- A gripper rises and falls 38 mm on two upright rods; this is one of them. Yearly need: 6,000.
- Datum: underside of the lower lug.
- Lower lug: 0 to 3.1 mm, with a 2.0 mm bore. Upper lug: 68.9 to 73 mm, with a 3.0 mm bore. Both are plastic.
- Gripper: acetal, bore 3.03 mm and 26 mm long, sliding between 3 and 67 mm.
- Worst load: the claw jams sideways at the bottom of its stroke. The gripper then presses with 25 N beside the lower lug, and with 10 N the other way at 29 mm.
- To change the gripper, the rod is drawn out upwards with the lugs in place. Otherwise it must not shift.
- Never oiled; cleaned with isopropanol.

The rod must slip in from above, stand firm, and come out again. I grind it from 303 stainless bar to 2.97 mm, which slides in the gripper's 3.03 mm bore and fits the upper lug with 0.03 mm of play.

Its foot is turned down to 1.96 mm for 3.05 mm, so the shoulder stands on the lower lug and the rod cannot drop through. A groove at 68.1 mm, 2.3 mm across and 0.7 mm wide, takes a DIN 6799 clip just under the upper lug, which stops it rising. Draw the clip and the rod lifts out. The gripper's bore only comes up to 67 mm, so it never meets the clip.

Under the jammed claw, 10 N at 26 mm from the lower support and 42 mm from the upper bends it with about 160 N mm. That is 62 MPa and less than 0.1 mm of sag.

Both ends are bevelled, to find the bores.

CAD program (CadQuery, mm):

```python
"""Lift rod. A slip fit: its shoulder stands on the lower lug, and with the clip under the upper one drawn, it comes out and frees the gripper."""

import cadquery as cq

LIFT_ROD_D = 2.97
LIFT_ROD_LENGTH = 73


def turned(points):
    """Revolves a profile of (radius, height) about Z."""
    return cq.Workplane("XZ").polyline(points).close().revolve(360, (0, 0), (0, 1))


def groove(d, z, width):
    return turned([(d / 2, z), (d / 2 + 2, z), (d / 2 + 2, z + width), (d / 2, z + width)])


LIFT_ROD_PROFILE = [(0, 0), (0.7, 0), (0.98, 0.3), (0.98, 3.05), (1.35, 3.05), (LIFT_ROD_D / 2, 3.2),
                    (LIFT_ROD_D / 2, LIFT_ROD_LENGTH - 0.3), (1.2, LIFT_ROD_LENGTH), (0, LIFT_ROD_LENGTH)]
LIFT_ROD_GROOVE = (2.3, 68.1, 0.7)  # for DIN 6799 2.3

result = turned(LIFT_ROD_PROFILE).cut(groove(*LIFT_ROD_GROOVE))
```
